Design the upper half of a folding drone arm. One piece must serve left and right; 200,000 a year. Datum: fold axis at the underside of the chassis plate; x along the arm, z up, in mm.

- Plate: 1.7 thick, 8.4 socket. A retaining cap, bored 8.35 and 0.6 deep, sits over the journal 0.2 clear of the plate. Its two 1.4 screws lie 2.7 either side of the axis, on a line turned 28.4° from square, one way on left arms and the other way on right ones.
- Hull stops touch the flanks 3.7 from the centre line beyond x 13.
- Motor at x 76.9, seat z −0.4: three M1.6 on a 9 circle, base 14.6, bell 17.2 from 3.2 above the seat.
- A cover closes the underside, with screws at (10.5, 0.9) and (79, ±5.6). A spring pushes it up with 11 N at the axis, from a hull lug at z −6.5 whose 4 mm pin rises through the cover to z −4.4.
- Three 0.8 leads run from motor to body through the axis.

Thrust is 0.8 N, torque 9 mN m. Another rotor folds beneath, up to z −8.7.

Flight loads are small, so weight and knocks decide. I mould the arm in ABS as a channel open below, 7.4 mm wide with 1.4 mm walls. At x 13, where it is shallow, 0.8 N x 64 mm on a section modulus of about 20 mm³ gives under 3 MPa.

A zigzag rib, 1.05 mm thick, stiffens the channel against twist from hard landings. Round corners of 0.85 mm keep it from cracking at the walls. The leads run between rib and cover.

The journal is 8.2 mm across, with a 2.3 mm bore that passes the three leads, a bundle of 1.7 mm. Its end has two pairs of pilot holes, one pair for each side of the craft, so a single mould makes both hands.

Three ribs in the knuckle back the cover against the spring. The motor sits in a round pod on a 1.2 mm floor, with its screws put in from below. The underside comes no lower than z −8.6, just clear of the folded rotor.

CAD program (build123d, mm):

```python
"""Front arm. The fold axis is at x = y = 0; the underside of the chassis plate, the brief's z = 0, is at z = 33 here."""

import math
from build123d import *

DRAFT = 1.0
COVE = 0.6
THIN_COVE = 0.5
PILOT_D = 1.1
BOSS_D = 3.2
TRACK = 90
PIVOT = {"front": (21.5, -33), "rear": (22.8, 28.5)}
MOTOR_Y = {"front": -68, "rear": 68}
POD_RIM = {"front": 35.4, "rear": 12.8}
FOLD = 111
FOLD_WAY = {"front": 1, "rear": -1}
REACH = {end: math.hypot(TRACK - x, MOTOR_Y[end] - y) for end, (x, y) in PIVOT.items()}
SWEEP = {end: math.degrees(math.atan2(MOTOR_Y[end] - y, TRACK - x)) for end, (x, y) in PIVOT.items()}
RIM = {"front": 33, "rear": 14.2}
LUG = {"front": (24.5, 26.5), "rear": (4.3, 5.8)}  # underside, top
LUG_PIN_D = 4
DECK_T = 1.7
JOURNAL_D = 8.2
WIRE_BORE = 2.3
DISC_SCREW = 2.7
DISC_PLAY = 0.2
REGISTER = 0.6
ARM_W, ARM_WALL, BEAM_WALL, ARM_EDGE, KNUCKLE_D, FLARE = 7.4, 1.1, 1.4, 1.5, 12, [(2, 5.3), (13, 3.7)]
POD_D, POD_H, POD_SEAT, POD_FLOOR = 17.4, 8.8, 2.8, 1.2
END_PLAY = 0.15
ARM_TOP = {"front": [(20.5, RIM["front"] - END_PLAY), (26, 34.6), (REACH["front"] - 11.4, 37.1)],
           "rear": [(20, RIM["rear"] - END_PLAY), (25, 14.9), (REACH["rear"] - 11.4, 15)]}
ARM_UNDER = {"front": [(13, 26.9), (19.5, 24.4), (42, 24.6), (REACH["front"] - 10, POD_RIM["front"] - POD_H)],
             "rear": [(6.4, 6.2), (9, 8), (21, 8), (27.5, 4), (REACH["rear"] - 10, POD_RIM["rear"] - POD_H + 0.1)]}
COVER_T = 1.1
NECK = {"front": 19, "rear": 26}  # up to here the zigzag rib is as deep as the arm, but for a groove for the leads
RIB_T, RIB_PITCH, LEAD_ROOM = 1.05, 5, 2.3  # the leads run between cover and ribs
BAY_CORNER, BAY_END, BOSS_SIDE = 0.85, 9.3, 1.4  # radius between rib and wall; from the last bay to the motor; from the root screw to the leads' groove
KNUCKLE_RIBS = (90, 180, 270)  # they back the cover against the spring washer
SOLE_T = 2
LEDGE_D = 13.6
ROOT_SCREW, POD_SCREW = (10.5, 0.9), (2.1, 5.6)  # of the cover
MOTOR_PCD = 9
MOTOR_M = 1.6
SIDE_VIEW = Plane.YZ  # draws (y, z), rises along +x
FRONT_VIEW = Plane.XZ  # draws (x, z), rises along -y


def shifted(points, dx, dy):
    return [(x + dx, y + dy, *rest) for x, y, *rest in points]


def turned(points, angle, about=(0, 0)):
    c, s = math.cos(math.radians(angle)), math.sin(math.radians(angle))
    return [(about[0] + x * c - y * s, about[1] + x * s + y * c, *rest) for x, y, *rest in points]


def oblong(x0, x1, y0, y1, r=0):
    return [(x0, y0, r), (x1, y0, r), (x1, y1, r), (x0, y1, r)]


def outline(points, grow=0.0, z=0.0):
    """A closed wire through corners (x, y, radius), moved outward by grow."""
    spots = [Vector(p[0], p[1], z) for p in points]
    hand = math.copysign(1, sum(a.cross(b).Z for a, b in zip(spots, spots[1:] + spots[:1])))
    corners = []
    for k, (spot, point) in enumerate(zip(spots, points)):
        come, go = (spot - spots[k - 1]).normalized(), (spots[(k + 1) % len(spots)] - spot).normalized()
        if abs(bend := come.cross(go).Z) < 1e-9:
            continue
        tip = spot + Vector(come.Y + go.Y, -come.X - go.X) * (hand * grow / (1 + come.dot(go)))
        if len(point) < 3 or not point[2]:
            corners.append([tip])
            continue
        r, half = max(point[2] + grow * math.copysign(1, bend * hand), 0.2), math.acos(come.dot(go)) / 2
        corners.append([tip - come * r * math.tan(half), tip + (go - come).normalized() * r * (1 / math.cos(half) - 1), tip + go * r * math.tan(half)])
    edges = []
    for this, after in zip(corners, corners[1:] + corners[:1]):
        edges += [Edge.make_three_point_arc(*this)] if len(this) > 1 else []
        edges.append(Edge.make_line(this[-1], after[0]))
    return Wire(edges)


def prism(points, z0, z1, grow=0.0, draft=0.0, true_at=None, on=Plane.XY):
    """An outline raised from z0 to z1. It narrows toward z1 by the draft, and has its own size at z0 or at true_at."""
    if not draft:
        return on * Solid.extrude(Face(outline(points, grow, z0)), Vector(0, 0, z1 - z0))
    slope = math.copysign(1, z1 - z0) * math.tan(math.radians(draft))
    return on * Solid.make_loft([outline(points, grow - slope * (z - (z0 if true_at is None else true_at)), z) for z in (z0, z1)], True)


def post(x, y, z0, z1, d, draft=0.0, on=Plane.XY):
    """A pin or hole of diameter d at z0, which narrows toward z1 by the draft."""
    foot = Plane((x, y, z0), x_dir=(1, 0, 0), z_dir=(0, 0, z1 - z0))
    tall = abs(z1 - z0)
    return on * (Solid.make_cone(d / 2, d / 2 - tall * math.tan(math.radians(draft)), tall, foot) if draft else Solid.make_cylinder(d / 2, tall, foot))


def block(x0, x1, y0, y1, z0, z1):
    return prism(oblong(x0, x1, y0, y1), z0, z1)


def inside_corners(shape, where=lambda spot: True, hand=1):
    """The sharp inside edges of a shape, or those whose middle lies in a given place."""
    meeting = {}
    for face in shape.faces():
        for edge in face.edges():
            meeting.setdefault(edge, []).append(face)
    turn = lambda edge, one, other: one.normal_at(edge @ 0.5).cross(other.normal_at(edge @ 0.5)).dot(edge % 0.5)
    return [edge for edge, faces in meeting.items() if len(faces) == 2 and where(edge @ 0.5) and hand * turn(edge, *faces) < -0.4]


def coved(core, where, radius=COVE):
    """The core of a hollow with its edges rounded, so that it leaves a radius where the walls meet."""
    return core.solid().fillet(radius, inside_corners(core.solid(), where, -1))


def under(line, reach=60, drop=0.0, on=SIDE_VIEW):
    """All that lies below a line of the side view."""
    return prism([*((u, z - drop) for u, z in line), (line[-1][0], -40), (line[0][0], -40)], -reach, reach, on=on)


def level(line, u):
    """The height of such a line at u."""
    (u0, z0), (u1, z1) = next(pair for pair in zip(line, line[1:]) if pair[1][0] >= u)
    return z0 + (z1 - z0) * (u - u0) / (u1 - u0)


SIDES = (1, -1)


def underside(end):
    """The arm's lower edge in its side view."""
    return [(-20, ARM_UNDER[end][0][1]), *ARM_UNDER[end], (REACH[end] + 20, ARM_UNDER[end][-1][1])]


def beam(end):
    """The arm between knuckle and pod."""
    reach, rim, foot, slope = REACH[end], POD_RIM[end], LUG[end][1], math.tan(math.radians(DRAFT))
    sections = []
    for x, z in [*((x, ARM_TOP[end][0][1]) for x, _ in FLARE), *ARM_TOP[end], (reach - 8.9, rim - 0.1), (reach - 6, rim - 0.1)]:
        half = level([*FLARE, (99, ARM_W / 2)], x)
        wide, narrow = half + 5 * slope, half - (z - foot) * slope
        sections.append(SIDE_VIEW * outline([(-wide, foot - 5), (wide, foot - 5), (narrow, z, ARM_EDGE), (-narrow, z, ARM_EDGE)], 0, x))
    return Solid.make_loft(sections, True)


def arm_core(end, plan):
    """A plan raised through the arm from below, with its draft."""
    foot = LUG[end][1]
    return prism(plan, foot - 5, foot + 12, 0, DRAFT, foot)


def bays(end):
    """The pockets that leave a zigzag rib in the beam, and the boss for the cover's screw. All their corners are round."""
    reach, (x, y), side, swing = REACH[end], ROOT_SCREW, ARM_W / 2 - BEAM_WALL, ARM_W / 2 - BEAM_WALL / 2
    legs = round((reach - 12 - x) / RIB_PITCH)
    step = (reach - 12 - x) / legs
    apex = swing - RIB_T / 2 * math.hypot(1, 2 * swing / step)
    run = lambda across: (apex + across) * step / (2 * swing)  # along the arm, from a bay's apex until its flank has come so far past the middle
    flank = lambda u: FLARE[0][1] - BEAM_WALL + (u - FLARE[0][0]) * (FLARE[1][1] - FLARE[0][1]) / (FLARE[1][0] - FLARE[0][0])
    (first, _), *bends, (last, way) = [(x + 0.4 + k * step, (-1) ** k) for k in range(legs + 1)]
    start, boss, tip, r = FLARE[0][0], x - BOSS_D / 2, first + run(side) - 0.2, BAY_CORNER
    plans = [[(start, flank(start), r), (boss, flank(boss), r), (boss, y - BOSS_SIDE, 1.3), (first + run(BOSS_SIDE - y), y - BOSS_SIDE, r), (tip, -flank(tip), r), (start, -flank(start), r)],
             *([(u, s * apex, r), (u - run(side), -s * side, r), (u + run(side), -s * side, r)] for u, s in bends),
             [(last - run(side), -way * side, r), (last - run(-side), way * side, r), (reach - BAY_END, way * side, r), (reach - BAY_END, -way * side, r)]]
    *rise, (top_x, top_z) = ARM_TOP[end]
    line = [(0, rise[0][1], 0), *((u, z, 6) for u, z in rise), (top_x - 0.4, top_z, 2), (reach - 8.9, POD_RIM[end] + 0.1, 0)]
    ceiling = prism([*shifted(line, 0, -BEAM_WALL), (line[-1][0], -5), (0, -5)], -9, 9, on=FRONT_VIEW)
    return [coved(arm_core(end, plan) & ceiling, lambda spot: spot.Z > LUG[end][1]) for plan in plans]


def gallery(end):
    """The room under the ribs for the cover and the leads. In the neck the leads have a groove only, and at the pod they pass its wall."""
    reach, line, groove = REACH[end], underside(end), ROOT_SCREW[1] - BOSS_SIDE
    flank = [(x, y - BEAM_WALL) for x, y in (*FLARE, (reach - 5, ARM_W / 2))]
    cover, lead_room = (under(line, 20, -COVER_T - more, FRONT_VIEW) for more in (0.03, LEAD_ROOM))
    lead_way = arm_core(end, [(0, -8), (99, -8), (99, 8), (NECK[end], 8), (NECK[end], groove), (0, groove)]) & lead_room
    passage = block(reach - BAY_END - BAY_CORNER - 0.2, reach, -8, 8, -5, POD_RIM[end] - POD_SEAT - POD_FLOOR - 0.2)
    return arm_core(end, [*flank, *((x, -y) for x, y in flank[::-1])]) & cover.fuse(lead_way, passage)


def cover_screws(end):
    """x, y and the level of the cover's underside at each of its screws."""
    return [(*ROOT_SCREW, level(underside(end), ROOT_SCREW[0])), *((REACH[end] + POD_SCREW[0], s * POD_SCREW[1], ARM_UNDER[end][-1][1]) for s in SIDES)]


def disc_angle(end, side):
    """How far the line through the retaining cap's two screws is turned from square. side is 1 for left arms and -1 for right ones."""
    return side * (-SWEEP[end] - FOLD_WAY[end] * FOLD / 2)


MOTOR_HOLES = turned([(MOTOR_PCD / 2, 0)], 0) + turned([(MOTOR_PCD / 2, 0)], 120) + turned([(MOTOR_PCD / 2, 0)], 240)
LEAD_SLOT = oblong(-7.3, -4.7, -1.7, 1.7, 0.6)
JOURNAL_TOP = {end: z + DECK_T + DISC_PLAY + REGISTER for end, z in RIM.items()}


def make_arm(end):
    """One moulding serves both sides: its journal has a pair of pilot holes for each."""
    reach, rim, root, low = REACH[end], POD_RIM[end], ARM_TOP[end][0][1], LUG[end][1] - 5
    seat, ledge, backing = rim - POD_SEAT, ARM_UNDER[end][-1][1] + SOLE_T, ARM_UNDER[end][0][1] + COVER_T + 0.03
    with BuildPart() as arm:
        add(beam(end))
        add([post(0, 0, low, RIM[end], KNUCKLE_D + 0.2, DRAFT), post(reach, 0, low, rim, POD_D + 0.35, DRAFT)])
        add(Solid.make_loft([Wire.make_circle(d / 2, Plane.XY.offset(z)) for d, z in ((JOURNAL_D, root), (JOURNAL_D, JOURNAL_TOP[end] - 0.3), (JOURNAL_D - 0.5, JOURNAL_TOP[end]))], True))
        add([post(0, 0, low, root - ARM_WALL - 0.1, KNUCKLE_D + 0.2 - 2 * ARM_WALL, DRAFT),
             post(reach, 0, low, ledge, POD_D + 0.35 - 2 * ARM_WALL, DRAFT), post(reach, 0, ledge, seat - POD_FLOOR, LEDGE_D, DRAFT),
             post(reach, 0, rim + 0.1, seat, POD_D - 2 * ARM_WALL, DRAFT)], mode=Mode.SUBTRACT)
        # Inside: the knuckle's ribs, the cover's bosses, the bays, and holes for screws and leads
        (x, y, z), *pod_screws = cover_screws(end)
        add([prism(turned(oblong(LUG_PIN_D / 2 + 0.5, KNUCKLE_D / 2 - 0.6, -0.45, 0.45), angle), RIM[end] - 0.7, backing, 0, 0.6, backing) for angle in KNUCKLE_RIBS])
        add([prism(oblong(px - 1.5, px + 1.5, py - 1.5 - 0.7 * (py < 0), py + 1.5 + 0.7 * (py > 0), 0.9), seat - 0.5, ledge, 0, DRAFT, ledge) for px, py, _ in pod_screws])
        fillet(inside_corners(arm.part, lambda spot: math.hypot(spot.X, spot.Y) < KNUCKLE_D / 2 - 0.6 and backing + 0.1 < spot.Z < root - 1), THIN_COVE)
        fillet(inside_corners(arm.part, lambda spot: math.hypot(spot.X - reach, spot.Y) < POD_D / 2 - 0.6 and spot.Z > ledge + 0.1), THIN_COVE)
        add([gallery(end), *bays(end)], mode=Mode.SUBTRACT)
        add(under(underside(end), 20, on=FRONT_VIEW), mode=Mode.SUBTRACT)
        add([post(x, y, z, z + COVER_T + 3.6, PILOT_D), *(post(px, py, ledge, seat + 1, PILOT_D) for px, py, _ in pod_screws)], mode=Mode.SUBTRACT)
        add([post(0, 0, root - 2, root + 4, WIRE_BORE), post(0, 0, root - ARM_WALL - 0.4, root - 0.7, WIRE_BORE + 1.4, 45),
             *(post(x, y, root - 2, root + 4, PILOT_D) for s in SIDES for x, y in turned([(0, DISC_SCREW), (0, -DISC_SCREW)], disc_angle(end, s)))], mode=Mode.SUBTRACT)
        add([prism(shifted(LEAD_SLOT, reach, 0), seat - 2, seat + 1), post(reach, 0, seat - 2, seat + 1, 3.6),
             *(post(reach + x, y, seat - 2, seat + 1, MOTOR_M + 0.2) for x, y in MOTOR_HOLES)], mode=Mode.SUBTRACT)
    return arm.part


result = [make_arm(end) for end in PIVOT if end == 'front'][0]
```
